Each arm of a toy quadcopter is a carbon tube lying in an open channel under the hub. This part holds it there.

- Datum: the arm's axis, with distances measured outward from the hub's centre.
- Tube: 4 mm square, from 31.5 mm outward. The hub supports it from above as far as 48 mm.
- The hub's lower face is 0.8 mm below the axis, so the tube stands 1.2 mm proud of it.
- Two 2 mm screws enter the hub from below, 39.5 mm out and 5 mm to each side of the axis.
- Load: a landing pushes up with 15 N, 187 mm out. The arm must not slip or rattle afterwards.
- It must release with a screwdriver.
- Room: between 31.5 and 48 mm out; free below. Up to 35 mm out, ribs of the hub reach 4 mm below the axis, from 5 mm to each side of it.
- 200,000 a year.

The landing levers the arm about the hub's edge, 48 mm out, and its inner end pulls on the screws: 15 x 139 / 8.5 = 245 N, or about 123 N each. A plate under the tube has to bend very little at that, so I mould it in PA6-GF30.

It is 15 mm long, 16 mm across the screws and 3.2 mm thick. A groove 4.15 mm wide and 0.8 mm deep centres the tube and leaves 2.4 mm beneath it. There the bending stress is about 490 / 14.4 = 34 MPa. The groove meets the tube while the faces beside it are still 0.4 mm from the hub, so the screws squeeze the tube and not the hub. Round ears carry the 2.2 mm screw holes; away from them the plate is 7.5 mm wide. The sides lean 1 degree, and the mould needs no slide.

CAD program (build123d, mm):

```python
"""Arm clamp."""

import functools
from build123d import *

DRAFT = 1
ARM_SIDE = 4
ARM_PLAY = 0.15
SCREW_CLEARANCE = 2.2
CHANNEL_BOTTOM = -0.8
CLAMP_SCREW_PITCH = 10
CLAMP_SIZE = (15, 7.5)
CLAMP_EAR = 6
CLAMP_WALL = 3.2
CLAMP_GAP = 0.4
CLAMP_LEVEL = CHANNEL_BOTTOM - CLAMP_GAP - CLAMP_WALL


def level(z):
    return Plane.XY.offset(z)


@functools.cache
def make_arm_clamp():
    """Its groove meets the arm before its face meets the hub.

    z = 0 is the underside, 4.4 mm below the arm's axis. x runs outward along the arm
    from the middle between the screws, 39.5 mm from the hub's centre.
    """
    with BuildPart() as clamp:
        with BuildSketch() as outline:
            Rectangle(*CLAMP_SIZE)
            SlotCenterToCenter(CLAMP_SCREW_PITCH, CLAMP_EAR, rotation=90)
            fillet(outline.vertices().filter_by_position(Axis.Y, -CLAMP_SIZE[1] / 2 - 0.01, CLAMP_SIZE[1] / 2 + 0.01), 1)
        extrude(amount=CLAMP_WALL, taper=-DRAFT)
        with Locations((0, -CLAMP_SCREW_PITCH / 2), (0, CLAMP_SCREW_PITCH / 2)):
            Cylinder(SCREW_CLEARANCE / 2, 2 * CLAMP_WALL, mode=Mode.SUBTRACT)
        with BuildSketch(level(-ARM_SIDE / 2 - CLAMP_LEVEL)):
            Rectangle(CLAMP_SIZE[0] + 1, ARM_SIDE + ARM_PLAY)
        extrude(amount=CLAMP_WALL, mode=Mode.SUBTRACT)
    return clamp.part


result = make_arm_clamp()
```
